The cup carries a patient's polypropylene socket on a steel base. Height z is measured from the base's flat top; the axis is the socket's.

**Above.** The socket's end has its underside at z = 53.5 and a 15.5 mm corner radius. It then tapers from 33.0 mm radius at z = 69 to 34.9 mm at z = 98. It must be joined without play. Three screw inserts sit in its wall at z = 92, at −50°, 70° and 190° from the front.

**Below.** The base's flange is 66 mm across. Its 38 mm boss rises to z = 18.5. Ten M4 screws come through at 23.5 mm radius, five in front and five behind, 30° apart, into a steel ring that bears on the floor.

**Inside.** A 37 mm washer on the boss shifts 10 mm any way. A mark on the bolt's head, top at z = 36.5, must be seen from the front. A rubber plug for a 13 mm hole, with a 16.6 mm head, closes the opening.

**Duty.** 1000 N and 108 N m each step, −30 to +35 °C, within 90 mm across. 200 a year.

The socket is polypropylene, which welds only to its own kind, so the cup is polypropylene copolymer. At 200 a year it is turned from bar and milled, without a mould.

The bore is 58 mm: the shifted washer reaches 28.5 mm from the axis and clears the wall. In the plain wall above the floor, 108,000 N mm / 13,900 mm³ + 1000 N / 950 mm² gives 8.8 MPa.

The floor is a 25° cone, 8.9 mm thick at its hole, with a 10 mm radius into the wall. The cone's tip lies in the base's face, so the floor keeps its slope and seat as it swells or shrinks with temperature.

The taper leaves 0.2 mm for a two-part acrylic adhesive made for polypropylene, below a 3 mm land that centres the socket. Three 3.4 mm holes take screws that hold it during the cure, and a small tab rises over one of them. The rim is then welded to the socket by hot air, from one side of the tab round to the other. A 13 mm port in front shows the bolt's mark. The wall around it carries 7.5 MPa, which a hole's factor of 3 raises to some 23 MPa at the port's edges, close to the copolymer's yield of about 25 MPa. The port's edges and the floor's radius need a fatigue test before a patient walks on the cup.

CAD program (FreeCAD, mm):

```python
"""Cup. Seats the socket without play, and is bonded to it over its taper; through the port in front the fitter sees the witness mark on the coupling bolt.
The solid's z = 0 is the base's flat top. It lies CUP_Z = 199 above the ground, from which PLATE_TOP, CUP_RIM, RIM_SCREW_Z, PORT_Z and SOCKET_END count."""

import math
import FreeCAD as App
import Part
from FreeCAD import Vector

PLATE_TOP = 65
COUPLING = PLATE_TOP + 120
EDGE = 0.5  # lead-ins and broken edges
DISC_TOP = COUPLING + 6
SLIDER_THICK = 4
BUSH_D, BUSH_PLAY, BUSH_FLANGE, FLANGE_THICK = 38, 0.2, 66, 4  # the bush in the cup's floor, on whose flange the wall stands
BOSS_TOP, BUSH_ROOT = 22.5, 1.5  # its boss stands through floor and clamp ring, and carries the wide washer
CLAMP_RING_GAP = 1
FLOOR_SCREWS, FLOOR_STEP, FLOOR_SCREW_R = 10, 30, 23.5  # half in front and half behind, so many degrees apart
FLOOR_HOLE = 4.1
BUSH_Z = DISC_TOP + SLIDER_THICK
CUP_Z, CUP_RIM = BUSH_Z + FLANGE_THICK, 297
BASE_ROUND = 11
BEAD_D = 70
BEAD_HIGH = 6
CUP_D = 67.6
CUP_WAIST = 13
CUP_KNEE = 41
WAIST_ROUND = 30
CUP_BORE, CUP_WALL = 58, 3.4
FLOOR_ANGLE, FLOOR_ROUND = 25, 10  # the floor is a cone about the centre of its underside
RIM_ANGLES, RIM_SCREW_Z = (-50, 70, 190), 291
TAB_WIDTH, TAB_HIGH = 10, 4  # over the first rim screw
BOND_LINE, BOND_LAND = 0.2, 3  # room for the adhesive in the cup's taper and round seat, under a dry land that centres the socket and keeps the weld's heat off
RIM_HOLE = 3.4
PORT_Z, PORT_FACE_D, PORT_D, PORT_SEAT = 240, 17, 13, 33.7  # the seat runs out at both sides, where a fingernail gets under the plug's head
SOCKET_END, SOCKET_CORNER, SOCKET_R, TAPER = 252, 16, 33.5, 1 / 15  # its end in the cup
SEAT_CUT = 0.5
CONE_Z = SOCKET_END + SOCKET_CORNER


def cone_r(z):
    """Radius of the socket's tapered end as formed."""
    return SOCKET_R + TAPER * (z - CONE_Z)


def seat_r(z):
    """The same as milled, where it sits in the cup."""
    return cone_r(z) - SEAT_CUT


def depth_at(sphere, r):
    """How far from a sphere's centre, along its axis, the circle of radius r lies."""
    return math.sqrt(sphere**2 - r**2)


def toward(start, end, distance):
    """The point so far from start on the way to end."""
    return start + (end - start).normalize() * distance


def corner_round(before, corner, after, radius):
    """Start, middle and end of the arc that rounds a corner between two lines."""
    a, b = (before - corner).normalize(), (after - corner).normalize()
    half = a.getAngle(b) / 2
    reach = radius / math.tan(half)
    middle = corner + (a + b).normalize() * (radius / math.sin(half) - radius)
    return corner + a * reach, middle, corner + b * reach


def outward_arc(high, low, radius):
    """Arc from a point down to one nearer the axis, bulging outward."""
    chord = low - high
    sagitta = radius - depth_at(radius, chord.Length / 2)
    middle = (high + low) * 0.5 + Vector(-chord.z, 0, chord.x).normalize() * sagitta
    return Part.Arc(high, middle, low).toShape()


FLOOR_FAN = FLOOR_STEP * (FLOOR_SCREWS // 2 - 1)
FLOOR_ANGLES = [middle - FLOOR_FAN / 2 + i * FLOOR_STEP for middle in (0, 180) for i in range(FLOOR_SCREWS // 2)]
FLOOR_PLACES = [Vector(FLOOR_SCREW_R * math.cos(math.radians(a)), FLOOR_SCREW_R * math.sin(math.radians(a)), 0)
                for a in FLOOR_ANGLES]

WASHER_Z = BUSH_Z + BOSS_TOP
CLAMP_RING_TOP, FLOOR_BORE = WASHER_Z - CLAMP_RING_GAP - CUP_Z, BUSH_D + BUSH_PLAY


def cup_r(z):
    """Outer radius of the cup's flared part."""
    return seat_r(z) + CUP_WALL


def rim_screw_place(angle, r):
    """On a rim screw's axis, square to the wall, `r` outside the socket's seat; z points out."""
    turn = App.Placement(Vector(), App.Rotation(Vector(0, 0, 1), angle))
    tilt = App.Rotation(Vector(0, 1, 0), 90 + math.degrees(math.atan(TAPER)))
    return turn * App.Placement(Vector(seat_r(RIM_SCREW_Z), 0, RIM_SCREW_Z), tilt) * App.Placement(Vector(0, 0, r), App.Rotation())


def cup_blank():
    """The cup as turned, its rim as high as the tab."""
    top, seat, hole = CUP_RIM + TAB_HIGH, SOCKET_CORNER - SEAT_CUT, FLOOR_BORE / 2
    seat_low = CONE_Z - depth_at(seat, CUP_BORE / 2 - SOCKET_R + SOCKET_CORNER)
    land = CUP_RIM - BOND_LAND
    bond = [Vector(seat_r(land), 0, land - CUP_Z),
            *(Vector(seat_r(z) + BOND_LINE, 0, z - CUP_Z) for z in (land - BOND_LINE / TAPER, CONE_Z))]
    slope = math.tan(math.radians(FLOOR_ANGLE))

    flange = Vector(BUSH_FLANGE / 2, 0, 0)
    bead = Vector(BEAD_D / 2, 0, BEAD_HIGH)
    waist = Vector(CUP_D / 2, 0, CUP_WAIST)
    knee = Vector(cup_r(CUP_Z + CUP_KNEE), 0, CUP_KNEE)
    rim_out = Vector(cup_r(top), 0, top - CUP_Z)
    rim_in = Vector(seat_r(top), 0, top - CUP_Z)
    seat_end = Vector(CUP_BORE / 2, 0, seat_low - CUP_Z)
    floor_out = Vector(CUP_BORE / 2, 0, CUP_BORE / 2 * slope)
    floor_in = Vector(hole, 0, hole * slope)
    waist_round = corner_round(bead, waist, knee, WAIST_ROUND)
    floor_round = corner_round(seat_end, floor_out, floor_in, FLOOR_ROUND)

    edges = [
        *Part.makePolygon([waist_round[2], knee,
                           toward(rim_out, knee, EDGE), toward(rim_out, rim_in, EDGE),
                           toward(rim_in, rim_out, EDGE), toward(rim_in, bond[0], EDGE), *bond]).Edges,
        outward_arc(bond[-1], seat_end, seat),
        Part.LineSegment(seat_end, floor_round[0]).toShape(),
        Part.Arc(*floor_round).toShape(),
        *Part.makePolygon([floor_round[2], floor_in, Vector(hole, 0, BUSH_ROOT), Vector(hole + BUSH_ROOT, 0, 0), flange]).Edges,
        outward_arc(bead, flange, BASE_ROUND),
        Part.LineSegment(bead, waist_round[0]).toShape(),
        Part.Arc(*waist_round).toShape(),
    ]
    return Part.Face(Part.Wire(edges)).revolve(Vector(), Vector(0, 0, 1), 360)


cup = cup_blank()

tab = Part.makeBox(4 * CUP_WALL, TAB_WIDTH, TAB_HIGH,
                   Vector(cup_r(CUP_RIM) - 2 * CUP_WALL, -TAB_WIDTH / 2, CUP_RIM - CUP_Z))
tab.rotate(Vector(), Vector(0, 0, 1), RIM_ANGLES[0])
cup = cup.cut(Part.makeCylinder(CUP_D, TAB_HIGH, Vector(0, 0, CUP_RIM - CUP_Z)).cut(tab))

for place in FLOOR_PLACES:
    cup = cup.cut(Part.makeCylinder(FLOOR_HOLE / 2, 2 * CLAMP_RING_TOP, place - Vector(0, 0, CLAMP_RING_TOP)))

port = Vector(PORT_SEAT, 0, PORT_Z - CUP_Z)
cup = cup.cut(Part.makeCylinder(PORT_D / 2, PORT_D, port - Vector(PORT_D / 2, 0, 0), Vector(1, 0, 0)))
cup = cup.cut(Part.makeCylinder(PORT_FACE_D / 2, PORT_D, port, Vector(1, 0, 0)))

for a in RIM_ANGLES:
    hole = Part.makeCylinder(RIM_HOLE / 2, 4 * CUP_WALL)
    hole.Placement = App.Placement(Vector(0, 0, -CUP_Z), App.Rotation()) * rim_screw_place(a, -2 * CUP_WALL)
    cup = cup.cut(hole)

result = cup
Part.show(result)
```
